This part closes the front of a servo motor and bolts it to a gearbox. Take z from the mounting face into the motor.

Gearbox side: 86 mm square face, 73 mm h7 pilot 2 mm proud, four 6 mm holes on a 69.6 mm square, screws entered from behind.

Motor side: a housing tube, 80 mm across with lobes 52 mm wide, butts at z = 21. Its bore there is 74.45 mm. A 5 mm dowel at (35.5, -21.5) stands 3.5 mm out of it. M4 tie bolts at (±22, ±35.5) reach z = 7.7.

Inside: a 20 x 42 x 12 bearing starts at z = 5 and must stay put; a 20 x 30 x 5 oil seal lies flush with the pilot. Between them sits a circlip on the shaft, which is put on from the front and needs a bore of at least 28.4 mm to pass. The winding needs the space from 25 to 35.4 mm radius behind z = 18.6, and further in behind z = 21.9.

The bearing brings 614 N across and 150 N toward the motor. The housing reaches 95 C. 20,000 a year.

At 20,000 a year, a die casting in A380 gives the hollow shape, and only faces, fits, holes and the flange's corners are machined.

- Behind the 8 mm flange the neck follows the tube's lobes, which leaves about 8.5 mm round each mounting hole's centre for screw head and tool.
- The bearing boss stands on a 4 mm web, and eight ribs 2.5 mm wide carry its 614 N to the outer wall. They stop at z = 15, below the winding.
- The bearing is pressed into a 41.98 mm seat against a shoulder. A circlip in a 44.5 mm groove at z = 17 takes the 150 N. The press doesn't last to 95 C: over 75 K the aluminium outgrows the ring by about 0.03 mm, against 0.02 mm of press. With the press alone, the hot ring would be about 0.01 mm loose, and could creep round and shift by the circlip's 0.1 mm of play, so it is also bonded into its seat with a retaining compound rated for 150 C. Over the seat's 1,400 mm2 or so, even the whole 150 N loads the bond by only 0.1 N/mm2. The compound goes onto the degreased seat in a thin coat, clear of the bearing's seals, and a worn bearing comes out only with heat.
- The seal's 30 mm seat ends on a 28.6 mm stop.
- The spigot is 74.43 mm and 2 mm long, so it slips into the tube with 0.02 mm of play.
- The bolt holes are clear for 6 mm, then threaded; the bolts engage over 7.3 mm.
- The dowel enters a cored 5.4 mm pocket that needs no machining.

The part in build123d (millimetres):

```python
"""Front bracket."""

import math
from build123d import *

FLANGE, FLANGE_THICK, FLANGE_CLIP = 86, 8, 5
PILOT_D, PILOT_HIGH = 73, 2
MOUNT_PITCH, MOUNT_HOLE, MOUNT_SINK = 69.6, 6, 7.5
CORNER_D, CORNER_LONG = 113.6, 3.5  # the corners are turned behind the face
BODY, LOBE, LOBE_R, RECESS_R = 80, 52, 3, 7
FRAME_AT = 21
TIE_X = 22
TIE_Y = 35.5
TIE_HOLE = 4.5
TIE_FREE = 6
TIE_THREAD = 14.5
DRAFT, CORE_DRAFT, PIN_DRAFT, STOCK, CAST_R = 1, 2.5, 2, 0.5, 0.8  # die castings
LEAD = 0.5  # lead-in chamfers
PITCH = {2.5: 0.45, 3: 0.5, 4: 0.7, 5: 0.8}
TAP_DRILL = {2.5: 2.05, 3: 2.5, 4: 3.3, 5: 4.2}
POINT_ANGLE = 140
SEAL_D = 30
SEAL_WIDE, SEAL_STOP_D = 5, 28.6
FRONT_BEARING, FRONT_BEARING_AT = (20, 42, 12), 5  # 6004
FRONT_SEAT_D = FRONT_BEARING[1] - 0.02  # pressed and bonded, as the press is lost at 95 C
FRONT_RELIEF_D = 37  # clears the inner ring and the seals
BORE_GROOVE_D = 44.5
BORE_GROOVE_WIDE = 1.85
COLLAR_AT = FRONT_BEARING_AT + FRONT_BEARING[2]
SEAT_GROWTH, SEAT_SLIP = 0.05, 0.02  # the tube's bore opens by the first figure when the stator is shrunk in; the spigot is smaller than the opened bore by the second
FRAME_FRONT_BORE = 74.4
SPIGOT_LONG = 2
FRONT_WEB, FRONT_ROOM_R, FRONT_BOSS_R, FRONT_BOSS_AT = 2, 35.8, 24.2, 20.4
FRONT_RIBS, FRONT_RIB_WIDE, FRONT_RIB_TOP = 8, 2.5, 15
BAY_R, BAY_FROM, BAY_TO, TIE_BAY_TO, BAY_CORNER_R = 37.6, 9, 23.6, 17, 3
POCKET_X = 35.5
POCKET_Y = 21.5
POCKET_D = 5.4
FRONT_POCKET_DEEP = 15
UP = (Align.CENTER, Align.CENTER, Align.MIN)
DOWN = (Align.CENTER, Align.CENTER, Align.MAX)
TIES = [(i * TIE_X, j * TIE_Y) for i in (1, -1) for j in (1, -1)]
DOWEL_XY = (POCKET_X, -POCKET_Y)
MOUNTS = [(i * MOUNT_PITCH / 2, j * MOUNT_PITCH / 2) for i in (1, -1) for j in (1, -1)]


def tan(degrees):
    return math.tan(math.radians(degrees))


def above(z):
    return Plane.XY.offset(z)


def below(z):
    """The plane at z, looking down."""
    return Plane((0, 0, z), x_dir=(1, 0, 0), z_dir=(0, 0, -1))


def section(points):
    """A half section of (r, z) points, to revolve about z; a third figure rounds that corner."""
    with BuildSketch(Plane.XZ) as half:
        with BuildLine():
            Polyline(*[p[:2] for p in points], close=True)
        make_face()
        for r, z, corner in [p for p in points if len(p) == 3]:
            fillet(half.vertices().sort_by_distance((r, z, 0))[0], corner)
    return half.sketch


def band(r0, r1, z0, z1):
    return section([(r0, z0), (r1, z0), (r1, z1), (r0, z1)])


def drill_depth(d, deep):
    """How deep the full diameter is drilled for a blind thread."""
    return deep + 3 * PITCH[d]


def drilled_hole(d, deep):
    """A blind hole, from z = 0 downward."""
    with BuildPart() as hole:
        revolve(section([(0, 0), (d / 2, 0), (d / 2, -deep), (0, -deep - d / 2 / tan(POINT_ANGLE / 2))]), Axis.Z)
    return hole.part


def tapped_hole(d, deep, sink=None):
    """A countersunk blind thread, from z = 0 downward."""
    r, drilled, mouth = TAP_DRILL[d] / 2, drill_depth(d, deep), (sink or d + 0.4) / 2
    with BuildPart() as hole:
        revolve(section([(0, 0), (mouth, 0), (d / 2, d / 2 - mouth), (d / 2, -deep), (r, -deep), (r, -drilled),
                         (0, -drilled - r / tan(POINT_ANGLE / 2))]), Axis.Z)
    return hole.part


def core_pin(d, deep):
    """A tapered pin of the die, from z = 0 downward."""
    with BuildPart() as pin:
        Cone(d / 2 - deep * tan(PIN_DRAFT), d / 2, deep, align=DOWN)
        fillet(pin.edges().sort_by(Axis.Z)[0], 0.6)
    return pin.part


def body_outline(plane, grow=0.0, top=0.0):
    """The square with recessed corners that the tube and this bracket share."""
    with BuildSketch(plane) as outline:
        Rectangle(BODY + 2 * grow, LOBE + 2 * grow)
        with Locations((0, top / 2)):
            Rectangle(LOBE + 2 * grow, BODY + 2 * grow + top)
        fillet([v for v in outline.vertices() if max(abs(v.X), abs(v.Y)) > LOBE / 2 + 1], LOBE_R + grow)
        fillet([v for v in outline.vertices() if max(abs(v.X), abs(v.Y)) < LOBE / 2 + 1], RECESS_R - grow)
    return outline.sketch


FRONT_SPIGOT_R = (FRAME_FRONT_BORE + SEAT_GROWTH - SEAT_SLIP) / 2
FRONT_SPIGOT = [(FRONT_SPIGOT_R - LEAD, FRAME_AT + SPIGOT_LONG), (FRONT_SPIGOT_R, FRAME_AT + SPIGOT_LONG - LEAD), (FRONT_SPIGOT_R, FRAME_AT)]
FRONT_SEAT = [(FRONT_SEAT_D / 2 + LEAD, FRONT_BOSS_AT), (FRONT_SEAT_D / 2, FRONT_BOSS_AT - LEAD), (FRONT_SEAT_D / 2, FRONT_BEARING_AT),
              (FRONT_RELIEF_D / 2, FRONT_BEARING_AT), (FRONT_RELIEF_D / 2, FRONT_BEARING_AT - LEAD), (SEAL_STOP_D / 2, FRONT_BEARING_AT - LEAD),
              (SEAL_STOP_D / 2, SEAL_WIDE - PILOT_HIGH)]
SEAL_SEAT = [(SEAL_D / 2 + LEAD * tan(30), -PILOT_HIGH), (SEAL_D / 2, LEAD - PILOT_HIGH), (SEAL_D / 2, SEAL_WIDE - PILOT_HIGH)]
FRONT_FACE = [(PILOT_D / 2 - 0.3, -PILOT_HIGH), (PILOT_D / 2, 0.3 - PILOT_HIGH), (PILOT_D / 2, 0), (CORNER_D / 2 - LEAD, 0), (CORNER_D / 2, LEAD),
              (CORNER_D / 2, CORNER_LONG)]


def front_room_plan(plane, inset=0.0):
    """Round, with bays that hollow out the lobes; they are shorter beside the tie bolts and the dowel."""
    with BuildSketch(plane) as plan:
        Circle(FRONT_ROOM_R - inset)
        for turn in (0, 90, 180, 270):
            for side in (1, -1):
                to = TIE_BAY_TO if turn in (0, 180) or (turn, side) == (270, -1) else BAY_TO
                with Locations(Rot(Z=turn) * Pos(side * (BAY_FROM + to) / 2, BAY_R - inset)):
                    RectangleRounded(to - BAY_FROM - 2 * inset, BAY_R / 2, BAY_CORNER_R - inset, align=(Align.CENTER, Align.MAX))
    return plan.sketch


def front_room(crest):
    """Room for the end turns, and pockets between the ribs that carry the bearing boss"""
    lean, boss = (crest - FRONT_RIB_TOP) * tan(PIN_DRAFT), FRONT_BOSS_AT + STOCK
    with BuildPart() as room:
        with BuildSketch(below(FRONT_RIB_TOP)):
            add(front_room_plan(Plane.XY, lean))
            Circle(FRONT_BOSS_R + lean, mode=Mode.SUBTRACT)
            with PolarLocations(FRONT_ROOM_R, FRONT_RIBS):
                Rectangle(FRONT_ROOM_R, FRONT_RIB_WIDE, mode=Mode.SUBTRACT)
            offset(amount=-2.2)  # rounded corners
            offset(amount=2.2)
        extrude(amount=FRONT_RIB_TOP - FRONT_WEB, taper=CORE_DRAFT)
        fillet(room.edges().group_by(Axis.Z)[0], 1.2)
        extrude(front_room_plan(below(crest)), crest - FRONT_RIB_TOP, taper=PIN_DRAFT)
        with Locations((0, 0, FRONT_RIB_TOP)):
            Cone(FRONT_BOSS_R + lean, FRONT_BOSS_R + (crest - boss) * tan(PIN_DRAFT), boss - FRONT_RIB_TOP, align=UP, mode=Mode.SUBTRACT)
    return room.part


def front_casting():
    nose, joint, crest = -PILOT_HIGH - STOCK, FRAME_AT + STOCK, FRAME_AT + SPIGOT_LONG + STOCK
    pilot, spigot = PILOT_D / 2 + STOCK, FRONT_SPIGOT_R + STOCK
    with BuildPart() as casting:
        with BuildSketch(above(-STOCK)) as flange:
            Rectangle(FLANGE, FLANGE)
            chamfer(flange.vertices(), FLANGE_CLIP)
        extrude(amount=FLANGE_THICK + STOCK, taper=DRAFT)
        extrude(body_outline(above(FLANGE_THICK), (FRAME_AT - FLANGE_THICK) * tan(DRAFT)), joint - FLANGE_THICK, taper=DRAFT)
        fillet(casting.faces().filter_by(Plane.XY).sort_by(Axis.Z)[1].inner_wires()[0].edges(), 1)
        revolve(section([(0, nose), (pilot, nose), (pilot + 0.15, -STOCK, CAST_R), (pilot + 1.5, -STOCK), (pilot + 1.5, joint),
                         (spigot + 0.15, joint, 0.6), (spigot, crest), (0, crest)]), Axis.Z)
        add(front_room(crest), mode=Mode.SUBTRACT)
        seat, seal, floor = FRONT_SEAT_D / 2 - 0.3, SEAL_STOP_D / 2 - 0.3, FRONT_BEARING_AT + STOCK
        revolve(section([(0, joint), (seat, joint), (seat - (joint - floor) * tan(1.5), floor, CAST_R), (seal, floor), (seal - 0.3, nose), (0, nose)]),
                Axis.Z, mode=Mode.SUBTRACT)
        # cored holes
        for places, top, d, deep in ((MOUNTS, FLANGE_THICK, MOUNT_HOLE - STOCK, FLANGE_THICK + 2), (TIES, joint, TIE_HOLE - 0.1, TIE_FREE),
                                     (TIES, joint - TIE_FREE + 1, TAP_DRILL[4] - 0.1, 10.5), ([DOWEL_XY], joint, POCKET_D, FRONT_POCKET_DEEP + STOCK)):
            pin = core_pin(d, deep)
            with Locations(*[(x, y, top) for x, y in places]):
                add(pin, mode=Mode.SUBTRACT)
    return casting.part


far, crest = FLANGE, FRAME_AT + SPIGOT_LONG
with BuildPart() as bracket:
    add(front_casting())
    revolve(section([(0, -PILOT_HIGH), *FRONT_FACE, (far, CORNER_LONG), (far, -far), (0, -far)]), Axis.Z, mode=Mode.SUBTRACT)
    revolve(section([(0, FRONT_BOSS_AT), (FRONT_BOSS_R + 2, FRONT_BOSS_AT), (FRONT_BOSS_R + 2, crest), *FRONT_SPIGOT, (far, FRAME_AT), (far, far), (0, far)]),
            Axis.Z, mode=Mode.SUBTRACT)
    revolve(section([(0, FRONT_BOSS_AT), *FRONT_SEAT, *SEAL_SEAT[::-1], (0, -PILOT_HIGH)]), Axis.Z, mode=Mode.SUBTRACT)
    revolve(band(0, BORE_GROOVE_D / 2, COLLAR_AT, COLLAR_AT + BORE_GROOVE_WIDE), Axis.Z, mode=Mode.SUBTRACT)
    with PolarLocations(FLANGE / 2, 4):  # the edges of the face are broken
        Box(LEAD * math.sqrt(2), FLANGE, LEAD * math.sqrt(2), rotation=(0, 45, 0), mode=Mode.SUBTRACT)
    with Locations(*[(x, y, FLANGE_THICK) for x, y in MOUNTS]):
        CounterSinkHole(MOUNT_HOLE / 2, MOUNT_SINK / 2, FLANGE_THICK, 90)
    clearance, thread = drilled_hole(TIE_HOLE, TIE_FREE), tapped_hole(4, TIE_THREAD)
    with Locations(*[(x, y, FRAME_AT) for x, y in TIES]):
        add([clearance, thread], mode=Mode.SUBTRACT)

result = bracket.part
```
